This conductor takes 909 A from the outside of a transformer's low-voltage coil, up past the core's upper clamp.

- Datum: x from the coil's axis, z from the coil's lower end.
- The coil's last turn is aluminium foil from z 10 to 510. It lies flat, 60 mm wide, at x 138. An insulating barrier follows at x 150.
- The coil ends at z 520, the 10 kV winding beyond the barrier at z 495.
- The clamp reaches out to x 152, from z 564 up.
- A wooden comb at z 569 to 589 holds the bar in an 8.8 mm slot at x 198.
- An aluminium cross bar meets its edge at x 194 to 202, z 665 to 725.
- The coil's other bar comes out above this one, its underside at z 548, then runs up parallel, 26 mm nearer the core, to z 645.
- Faults: 16.5 kA for 2 s, 36 kA peak.
- In hot oil; 1,800 a year.

Foil and cross bar are both aluminium, so this bar is too, and both its ends are welded. That leaves no bolted contact to loosen or oxidise.

It is flat bar, 60 x 8 mm: 909/480 = 1.9 A/mm². The lower leg runs the foil's full 500 mm, so that current leaves every part of the foil's height directly. At 8 mm thick it leaves 4 mm of oil before the barrier.

Two right-angle bends carry it 56 mm outward. The level part passes 12 mm over the coil's end, 37 mm over the 10 kV winding and 8 mm under the other bar, and the riser then stands 42 mm clear of the clamp. The inside radius is 12 mm, one and a half times the thickness.

At 36 kA the two bars repel with 2 x 10⁻⁷ x 36,000²/0.026 = 10 kN/m. Above the comb this acts over 56 mm. This alone bends a free cantilever to 10 x 56²/2/640 = 24 MPa.

The part in OpenSCAD (millimetres):

```openscad
// Finish bar.

$fn = 96;

rail_height = 60;
pan_t = 4;
floor_z = rail_height + pan_t;
window_height = 560;
core_size = 190;
foot_t = 12;
foot_pad_t = 4;
foot_z = floor_z + 5;  // the core's feet hang 5 clear of the tank's floor
lower_yoke_z = foot_z + foot_t + foot_pad_t + core_size / 2;
upper_yoke_z = lower_yoke_z + core_size + window_height;
clamp_height = 170;
lower_clamp_z = foot_z + foot_t + clamp_height / 2;
upper_clamp_z = upper_yoke_z + lower_yoke_z - lower_clamp_z;
lower_shelf = lower_clamp_z + clamp_height / 2;
upper_shelf = upper_clamp_z - clamp_height / 2;
coil_height = 520;
edge_strip = 10;
duct = 4;
coil_z = (lower_shelf + upper_shelf - coil_height) / 2;
lv_outer_r = 134;
bar_width = 60;
bar_t = 8;
bar_r = 12;
finish_root_x = lv_outer_r + bar_t - duct;  // x: a bar's face toward the core
finish_turn_z = 831;
finish_riser_x = 194;
lap_z = 990;
finish_bar_path = [
    [finish_root_x + bar_t / 2, edge_strip],
    [finish_root_x + bar_t / 2, finish_turn_z - coil_z],
    [finish_riser_x + bar_t / 2, finish_turn_z - coil_z],
    [finish_riser_x + bar_t / 2, lap_z + bar_width / 2 - coil_z]
];

function unit(v) = v / norm(v);
function left(v) = [-v.y, v.x];

// One face of the sheet, left (side = 1) or right (side = -1) of a path with square bends.
function bent_side(path, t, radius, side) =
    let (last = len(path) - 1)
    [for (i = [0 : last])
        let (
            before = unit(path[max(i, 1)] - path[max(i, 1) - 1]),
            after = unit(path[min(i + 1, last)] - path[min(i, last - 1)]),
            corner = path[i] + left(before + after) / (1 + before * after) * side * t / 2,
            turn = cross(before, after),
            r = radius + (turn * side < 0 ? t : 0)
        )
        each turn == 0
            ? [corner]
            : [for (k = [0 : $fn / 4])
                let (a = k * 360 / $fn)
                corner + r * (after * (1 - cos(a)) - before * (1 - sin(a)))]
    ];

// The edge view of sheet t thick, bent along a middle line with this inner radius.
module bent_section(path, t, radius) {
    right_side = bent_side(path, t, radius, -1);
    left_side = bent_side(path, t, radius, 1);
    polygon(concat(right_side, [for (i = [len(left_side) - 1 : -1 : 0]) left_side[i]]));
}

rotate([90, 0, 0])
    linear_extrude(height = bar_width, center = true)
        bent_section(finish_bar_path, bar_t, bar_r);
```
